- Shows the angle of a workhead that swivels on a slide, for a first setting in whole degrees. A dial gauge does the fine setting.
- Datum: the swivel axis, and the slide's flat top on which the scale lies.
- Range: 5 degrees one way and 15 the other.
- Pointer: a dot on the workhead's base plate, 175 mm from the axis and 12 mm above the slide.
- The base plate slides on the same top face and near the dot sweeps it out to 187.3 mm from the axis.
- Room: free from there to 280 mm from the axis, and 85 mm to either side of the middle of the dot's path.
- No load but wiping. Coolant, oil and abrasive grit reach it.
- One per machine, 60 a year.

A swivel of 20 degrees, read to whole degrees, needs 21 ticks.

- **Place:** the inner edge lies 188 mm from the axis. That is 0.7 mm outside the sweep of the base plate, so the ticks start as near the dot as they can. One degree is 188 x π/180 = 3.3 mm there, easy to tell apart with ticks 0.5 mm wide.
- **Outline:** a plain rectangle of 84 x 18 mm with 2 mm corners. Its middle stands for 5 degrees, halfway through the range, so zero is the sixth tick from one end. The ticks are radial and 8 mm long. The straight inner edge shortens the outermost to about 5 mm.
- **Figures:** -5, 0, 5, 10 and 15 are engraved beside their ticks. The ticks are all alike, and 0 and 10 degrees are each the sixth from an end, so without figures one could be taken for the other and the head set 10 degrees wrong. The figures are 4 mm high and start 2 mm outside the ticks, in lines of the same width. The 15 is at the program's +x end. Their feet point outwards, to the operator at the machine's front.
- **Material:** 1 mm aluminium sheet, which doesn't rust in coolant. It is laser-cut, and the ticks and figures are engraved 0.3 mm deep, so wiping off grit doesn't take them away as it would a print.
- **Fixing:** there are no holes; the flat back is bonded down.

The part in FreeCAD (millimetres):

```python
"""Swivel scale."""

import FreeCAD as App
import Part
from FreeCAD import Vector

Z = Vector(0, 0, 1)

SWIVEL_RANGE = (-5, 15)
SWIVEL_SCALE = (-42, 42, 188, 206, 0, 1)  # x0, x1, y0, y1, z0, z1
SWIVEL_TICK = (8, 0.5)
SWIVEL_TICKS = [90 + angle - sum(SWIVEL_RANGE) / 2 for angle in range(SWIVEL_RANGE[0], SWIVEL_RANGE[1] + 1)]
SWIVEL_FIGURES = {angle: 90 - angle + sum(SWIVEL_RANGE) / 2 for angle in range(SWIVEL_RANGE[0], SWIVEL_RANGE[1] + 1, 5)}  # they count clockwise: 15 lies toward +x
FIGURE_H, FIGURE_R = 4, 200  # height of the figures, and the radius of their middle
SIGNS = {  # the line of each sign about its middle: to the right, up
    "-": [(-0.5, 0), (0.5, 0)],
    "0": [(-0.5, -1), (0.5, -1), (0.5, 1), (-0.5, 1), (-0.5, -1)],
    "1": [(0, -1), (0, 1)],
    "5": [(-0.5, -1), (0.5, -1), (0.5, 0), (-0.5, 0), (-0.5, 1), (0.5, 1)],
}


def block(span, r=0):
    """A block over a span; r rounds the edges that run along z."""
    x0, x1, y0, y1, z0, z1 = span
    box = Part.makeBox(x1 - x0, y1 - y0, z1 - z0, Vector(x0, y0, z0))
    if r:
        box = box.makeFillet(r, [e for e in box.Edges if e.BoundBox.ZLength > (z1 - z0) / 2])
    return box


def ticks(angles, size, radius, a, b):
    """At each angle about the z axis an oblong (w, h) body from z = a to b, outwards from the radius."""
    w, h = size
    tick = Part.makeBox(w, h, b - a, Vector(radius, -h / 2, a))
    return [tick.rotated(Vector(0, 0, 0), Z, angle) for angle in angles]


def number(text, angle, height, w, radius, a, b):
    """A number at an angle about the z axis, in strokes of width w from z = a to b; its middle is at the radius, its feet point outwards."""
    side, strokes = (height - w) / 2, []
    for k, sign in enumerate(text):
        middle = 0.75 * height * (k - (len(text) - 1) / 2)
        line = [(radius - v * side, middle + u * side) for u, v in SIGNS[sign]]
        for (x0, y0), (x1, y1) in zip(line, line[1:]):
            corner = Vector(min(x0, x1) - w / 2, min(y0, y1) - w / 2, a)
            strokes.append(Part.makeBox(abs(x1 - x0) + w, abs(y1 - y0) + w, b - a, corner))
    return [stroke.rotated(Vector(0, 0, 0), Z, angle) for stroke in strokes]


y0, z1 = SWIVEL_SCALE[2], SWIVEL_SCALE[5]
part = block(SWIVEL_SCALE, r=2)
part = part.cut(ticks(SWIVEL_TICKS, SWIVEL_TICK, y0, z1 - 0.3, z1))
for figure, angle in SWIVEL_FIGURES.items():
    part = part.cut(number(str(figure), angle, FIGURE_H, SWIVEL_TICK[1], FIGURE_R, z1 - 0.3, z1))

result = part.removeSplitter()
Part.show(result)
```
